Under a mains circuit board in a metal case lies an insulating layer, the subject of this brief. Datum: middle of the case's rear edge, underside; x right, y forward, z up, in mm.
- Case floor: top at z 1.2. Right wall: inner face x 59.8, stepping in from z 25 to x 58.6.
- Board: underside z 4, leads down to z 2.9, left edge x -56, right edge x 57 at most, rear edge y 0, front edge y 124. Left of x -41.5 it runs on to y 137.5. A tab with the 230 V mains contacts, x -47.7 to -32.3, runs back to y -8.
- Fans: x ±40, from y 131.
- Spacers, 6.3 across: (53, 4), (-52, 18), (-33.5, 120.4), (52, 120.4), (29.5, 36).
- A key enters the floor at x 23 to 31, y 0 to 9.5; leave 0.5 round it.
- Left side: another insulating sheet hangs down to z 17, where its inner face is at x -57.1; overlap it by 5, on the board's side. Two case screws reach in to x -57, at z 11, y 21 and 124.
- Right side: a moving latch strip starts at z 27.
- Reinforced insulation, flame class V0. 20,000 a year.

Reinforced insulation in one solid layer asks for at least 0.4 mm, so the liner is 0.4 mm polycarbonate film of class V0. That leaves 1.3 mm of air under the leads. It is cut on a steel-rule die, and its walls are curved warm over a form.

The left wall rises to z 22, which gives the 5 mm lap. The right one follows the case to about z 8, then bows inward on a large radius and ends at z 26.3, clear of the wall's step and below the latch strip.

Four spacers pass through 6.7 mm holes and locate the film. At the fifth, a hole that size would break out through the rear edge, which lies at y 1.5, so the corner is notched instead.

The front edge is at y 130, short of the fans. Left of x -40.5 the film runs on to y 138.5, 1 mm beyond the board.

At the rear the film leaves 1.5 mm of floor bare under the mains tab. Only 2.8 mm of air parts board and floor there, 1.2 mm less than the 4 mm that reinforced insulation asks for at 230 V. Film out to the floor's edge would leave the same 2.8 mm. The board's designer is therefore asked to keep mains copper off the underside from y -3 to y 4.5, and to lead the mains across this band on the top side. From y -3 it is then √(3² + 2.8²) = 4.1 mm to the floor's edge, and from y 4.5 round the film √(3² + 2.4²) + 0.4 = 4.2 mm.

The strip of board left of x -41.5 falls short too. The film reaches only 1 mm past its front and right edges, so from copper at those edges the way round the film to the floor is 2.6 + 0.4 = 3.0 mm. The board's designer is also asked to end mains copper 2 mm inside both edges, which makes it 3.8 + 0.4 = 4.2 mm.

The part in FreeCAD (millimetres):

```python
"""Liner."""

import math

import FreeCAD as App
import Part
from FreeCAD import Vector

WIDTH, HEIGHT, LENGTH = 122, 40, 152.5
SHEET = 1.2
SIDE = WIDTH / 2
KEY_X, KEY_L = (22.5, 31.5), 10  # a notch in the floor takes the cage's key, which stops a module that is upside down
FILM, LINER_REAR, LINER_END, LINER_HOLE = 0.4, 1.5, 130, 6.7
LINER_NOTCH = (47, 8, 3)  # it bares the rear standoff: from x, to y, to z
LINER_FLOOR = SHEET + FILM / 2
LINER_LEFT = -56.6
LINER_RIGHT = 59.2
LINER_LINE, LINER_RADII = [(LINER_LEFT, 22), (LINER_LEFT, LINER_FLOOR), (LINER_RIGHT, LINER_FLOOR), (LINER_RIGHT, 16.5), (55.8, 26.3)], [2.5, 1, 50]
BOARD_Z = 4
WING_X, WING_END = -41.5, 137.5  # board and liner run on beside the left fan
LINER_WING = (WING_X + 1, WING_END + 1)
MOUNTS = [(53, 4), (-52, 18), (-33.5, 120.4), (52, 120.4), (29.5, 36)]


def section(y, line, t, r):
    """The cut through a folded sheet, from its middle line and the inside radius of each bend; all bends turn the same way."""
    points = [Vector(x, y, z) for x, z in line]
    bends = []
    for a, b, c, inside in zip(points, points[1:], points[2:], r):
        u, v = (a - b).normalize(), (c - b).normalize()
        half = u.getAngle(v) / 2
        middle = inside + t / 2
        centre = b + (u + v).normalize() * (middle / math.sin(half))
        reach = middle / math.tan(half)
        rays = [(p - centre).normalize() for p in (b + u * reach, b, b + v * reach)]
        bends.append((centre, inside, rays))

    first, last = bends[0][2][0] * (t / 2), bends[-1][2][2] * (t / 2)
    edges = []
    at = points[0] + first
    for centre, inside, rays in bends:
        start, mid, end = [centre + ray * (inside + t) for ray in rays]
        edges += [Part.LineSegment(at, start).toShape(), Part.Arc(start, mid, end).toShape()]
        at = end
    edges.append(Part.LineSegment(at, points[-1] + last).toShape())
    edges.append(Part.LineSegment(points[-1] + last, points[-1] - last).toShape())
    at = points[-1] - last
    for centre, inside, rays in reversed(bends):
        start, mid, end = [centre + ray * inside for ray in rays]
        edges += [Part.LineSegment(at, end).toShape(), Part.Arc(end, mid, start).toShape()]
        at = start
    edges.append(Part.LineSegment(at, points[0] - first).toShape())
    edges.append(Part.LineSegment(points[0] - first, points[0] + first).toShape())
    return Part.Face(Part.Wire(edges))


def block(xs, ys, zs):
    return Part.makeBox(xs[1] - xs[0], ys[1] - ys[0], zs[1] - zs[0], Vector(xs[0], ys[0], zs[0]))


liner = section(LINER_REAR, LINER_LINE, FILM, LINER_RADII).extrude(Vector(0, LINER_WING[1] - LINER_REAR, 0))
liner = liner.cut(block((LINER_WING[0], SIDE), (LINER_END, LENGTH), (0, HEIGHT)))
liner = liner.cut(block((LINER_NOTCH[0], SIDE), (0, LINER_NOTCH[1]), (0, LINER_NOTCH[2])))
liner = liner.cut(block(KEY_X, (0, KEY_L), (0, BOARD_Z)))
for x, y in MOUNTS[1:]:
    liner = liner.cut(Part.makeCylinder(LINER_HOLE / 2, BOARD_Z, Vector(x, y, 0)))

result = liner
Part.show(result)
```
